In each powered joint of a walking exoskeleton a gearmotor must be mounted on a pinion housing's end, in line with the pinion, 400 times a year. From the shaft axis and that end face: the housing is 54 mm wide, reaches 29 mm below and 24 mm above the axis, and has M4 threads at 22 mm either side, 12.5 mm up, and 14 mm either side, 24 mm down; its 42 mm bore holds a ball bearing whose outer ring lies 3 mm deep and needs holding against 350 N, while a 20 mm stem and its DIN 471 circlip turn inside, the stem standing 2 mm out. The gearbox is 42 mm across with a 28 × 2.5 mm pilot and four M4 threads on a 35 mm circle, gives 39 N m, and its 26 mm splined shaft needs 18 mm in the stem.

Two bores must line up, so one milled piece of 7075-T6 carries both centring features. On the housing side a spigot of 41.97 mm enters the bearing's own seat. It is 3 mm long, so its end also holds the bearing's outer ring. On the other side a 28 mm seat, 3 mm deep, takes the gearbox's pilot.

The plate is 7 mm thick. That leaves 4 mm behind the pilot and 26 − 5 = 21 mm of spline in the stem. The spigot's 34 mm bore clears the circlip, and a 24 mm hole clears the stem.

The gearbox screws go in first, from the housing side, with heads sunk flush. On their 35 mm circle the heads would hit the spigot, so four 10 mm notches cut it into arcs. At 39 N m each screw sees 39/(4 × 0.0175) = 557 N. The other four screws pass just outside the gearbox's body, where a key still reaches them.

CAD program (FreeCAD, mm):

```python
"""Motor flange. Z is the shaft axis, with +Z toward the pinion and +Y up; the housing's end face is at z = -71.
HOUSING_OUTLINE, LID_SCREWS and FLANGE_SCREWS give heights from 36 mm below the axis."""

import math
import FreeCAD as App
import Part
from FreeCAD import Vector

HEAD_R = 47.5
FLOOR_Z = 7
SLIP = 0.03
AXIS_Z = 36
HOUSING_Y, HOUSING_L, FLANGE_T, FLANGE_SPIGOT, FLANGE_NOTCH_D = -HEAD_R, 23.5, 7, (34, 3), 10
HOUSING_OUTLINE = [(27, FLOOR_Z), (27, 50), (15, 60), (-15, 60), (-27, 50), (-27, FLOOR_Z)]
BALL_BEARING = (20, 27, 42, 12)
GEARBOX_PILOT = (28, 2.5)
GEARBOX_PCD = 35
FLANGE_BORE = 24
LID_SCREWS = [(-22, 48.5), (22, 48.5)]
FLANGE_SCREWS = LID_SCREWS + [(-14, 12), (14, 12)]
FLANGE_Y = HOUSING_Y - HOUSING_L
GEARBOX_Y = FLANGE_Y - FLANGE_T
CLEARANCE = {3: 3.4, 4: 4.5, 5: 5.5, 6: 6.6}
LEAD_IN = 0.5
DOWN, UP = Vector(0, 0, -1), Vector(0, 0, 1)


def sin(degrees):
    return math.sin(math.radians(degrees))


def cos(degrees):
    return math.cos(math.radians(degrees))


def circle_of(pcd, count, start=0):
    return [(pcd / 2 * cos(start + 360 * k / count), pcd / 2 * sin(start + 360 * k / count)) for k in range(count)]


def rounded(points, radii):
    """A face through corner points, rounded by one radius for each corner."""
    arcs = []
    for k, (corner, radius) in enumerate(zip(points, radii)):
        back = (points[k - 1] - corner).normalize()
        onward = (points[(k + 1) % len(points)] - corner).normalize()
        half = back.getAngle(onward) / 2
        reach = radius / math.tan(half)
        inward = (back + onward).normalize()
        arcs.append((corner + back * reach,
                     corner + inward * (radius / math.sin(half) - radius),
                     corner + onward * reach))
    edges = []
    for k, (start, middle, end) in enumerate(arcs):
        edges.append(Part.LineSegment(arcs[k - 1][2], start).toShape())
        edges.append(Part.Arc(start, middle, end).toShape())
    return Part.Face(Part.Wire(edges))


def clear(at, way, m, depth, sunk=False):
    """A clearance hole for a screw; the countersink takes an ISO 10642 head."""
    r = CLEARANCE[m] / 2
    hole = Part.makeCylinder(r, depth, at, way)
    if sunk:
        sink = 2.24 * m
        hole = hole.fuse(Part.makeCone(sink / 2, r, sink / 2 - r, at, way))
    return hole


GEARBOX_SCREWS = circle_of(GEARBOX_PCD, 4)


def housing_outline(z):
    """Seen along the pinion's axis."""
    return rounded([Vector(x, y - AXIS_Z, z) for x, y in HOUSING_OUTLINE], (1, 4, 4, 4, 4, 1))


FLANGE_HOLES = [*[clear(Vector(x, y, FLANGE_Y), DOWN, 4, FLANGE_T, sunk=True) for x, y in GEARBOX_SCREWS],
                *[clear(Vector(x, z - AXIS_Z, GEARBOX_Y), UP, 4, FLANGE_T) for x, z in FLANGE_SCREWS]]
FLANGE_SEAT = GEARBOX_PILOT[1] + 0.5


def make_spigot():
    """Centres the flange in the ball bearing's seat and holds its outer ring; the gearbox's screws pass through its notches."""
    base, height = Vector(0, 0, FLANGE_Y), FLANGE_SPIGOT[1]
    spigot = Part.makeCylinder((BALL_BEARING[2] - SLIP) / 2, height, base)
    spigot = spigot.cut(Part.makeCylinder(FLANGE_SPIGOT[0] / 2, height, base))
    for k in range(len(GEARBOX_SCREWS)):
        notch = Part.makeBox(2 * FLANGE_NOTCH_D, FLANGE_NOTCH_D, height,
                             Vector(GEARBOX_PCD / 2 - FLANGE_NOTCH_D, -FLANGE_NOTCH_D / 2, FLANGE_Y))
        notch.rotate(Vector(0, 0, 0), UP, 360 * k / len(GEARBOX_SCREWS))
        spigot = spigot.cut(notch)
    return spigot


def make_motor_flange():
    flange = housing_outline(GEARBOX_Y).extrude(UP * FLANGE_T)
    flange = flange.fuse(make_spigot()).removeSplitter()
    seat = GEARBOX_PILOT[0] / 2
    base = Vector(0, 0, GEARBOX_Y)
    flange = flange.cut(Part.makeCylinder(FLANGE_BORE / 2, FLANGE_T, base))
    flange = flange.cut(Part.makeCylinder(seat, FLANGE_SEAT, base))
    flange = flange.cut(Part.makeCone(seat + LEAD_IN, seat, LEAD_IN, base))
    for hole in FLANGE_HOLES:
        flange = flange.cut(hole)
    return flange.removeSplitter()


result = make_motor_flange()
Part.show(result)
```
